The body of a 12 kV vacuum interrupter must hold a vacuum of 0.0001 Pa for the breaker's life and insulate 75 kV impulse between two metal end cups, which stand 130 mm apart and are brazed on by their 1.2 mm edges, 97 mm in outside diameter. Halfway between them it carries two thin metal shields, 80 mm across, whose 0.8 mm flanges of 89 mm diameter lie on each other at mid-height and are brazed in at the same time. Air presses each cup inward with about 750 N, the housing outside leaves a room 134 mm across, and 4,500 bodies are needed a year.

Vacuum, brazing heat and high voltage together call for alumina: a tube pressed, fired and then ground on its ends. It is 102 outside, 90 inside and 130 long. With 75 kV over 130 mm of glazed outside, the average is under 0.6 kV/mm.

The 6 mm wall gives each end a flat ring wider than the cup's edge, so the thin edge lands fully on metallised ceramic even when it sits a little off centre. The ends are ground because a braze joint needs a flat face. Their outer edges are chamfered by 0.5 against chipping.

Inside, a ledge narrows the bore to 84. Its upper face lies 64.2 from the lower end, 0.8 below the middle, so that the joint between the two flanges comes exactly to mid-height. The shields are simply dropped in from above. Braze doesn't wet bare alumina, though, and with only the tube's ends metallised the shields would stay loose. So the ledge's upper face is metallised too: the coating is brushed on from above, 66 deep in the bore, and fired together with that of the ends. The bore beside it stays bare, because it has to insulate. This joint only holds the shields and seals nothing, so the ledge needs no grinding. Under the ledge the bore runs back in a slope with rounded corners, which avoids a sharp notch in a brittle part.

CAD program (build123d, mm):

```python
"""Envelope. Alumina tube with ground and metallised ends, and a ledge, metallised on top, for the vapour shields' flanges."""

from math import acos, sin, tan
from build123d import *

SEAM = 379
ARM_H = 170
ARM_T = 15
TERMINAL_T = 20
TERMINAL_H = ARM_H - ARM_T / 2 - TERMINAL_T
CONTACT_GAP = 9  # between the open contacts inside the tube
STEM_TOP = SEAM + TERMINAL_H
STEM_HEAD = 5
END_CAP_HIGH = 10
CERAMIC_D, CERAMIC_BORE, CERAMIC_LONG = 102, 90, 130
CERAMIC_TOP = STEM_TOP - STEM_HEAD - END_CAP_HIGH
CERAMIC_FOOT = CERAMIC_TOP - CERAMIC_LONG
CONTACT_Z = (CERAMIC_TOP + CERAMIC_FOOT + CONTACT_GAP) / 2
SCREEN_D = 80
SCREEN_Z = CONTACT_Z - CONTACT_GAP / 2
SCREEN_T = 0.8


def outline(corners):
    """A face through corners (u, v) or (u, v, radius)."""
    if sum(a[0] * b[1] - a[1] * b[0] for a, b in zip(corners, corners[1:] + corners[:1])) < 0:
        corners = corners[::-1]
    points, runs, edges = [Vector(*c[:2]) for c in corners], [], []
    for k, (corner, here) in enumerate(zip(corners, points)):
        if len(corner) == 2:
            runs.append([here])
            continue
        back, on = (points[k - 1] - here).normalized(), (points[(k + 1) % len(points)] - here).normalized()
        half, r = acos(back.dot(on)) / 2, corner[2]
        runs.append([here + back * (r / tan(half)), here + (back + on).normalized() * (r / sin(half) - r), here + on * (r / tan(half))])
    for run, following in zip(runs, runs[1:] + runs[:1]):
        if len(run) == 3:
            edges.append(Edge.make_three_point_arc(*run))
        if (following[0] - run[-1]).length > 1e-6:
            edges.append(Edge.make_line(run[-1], following[0]))
    return Face(Wire(edges))


def turned(profile, mode=Mode.ADD):
    """Revolves (radius, height) corners about z."""
    revolve(Plane.XZ * outline(profile), Axis.Z, mode=mode)


stock = 0

inner, outer, ledge, top = CERAMIC_BORE / 2, CERAMIC_D / 2, SCREEN_D / 2 + 2, CERAMIC_LONG + stock
seat = SCREEN_Z - SCREEN_T - CERAMIC_FOOT
with BuildPart() as envelope:
    turned([(inner, -stock), (outer - 0.5 - stock, -stock), (outer, 0.5), (outer, CERAMIC_LONG - 0.5), (outer - 0.5 - stock, top), (inner, top),
            (inner, seat, 0.4), (ledge, seat), (ledge, seat - 4, 2), (inner, seat - 9, 2)])

result = envelope.part
```
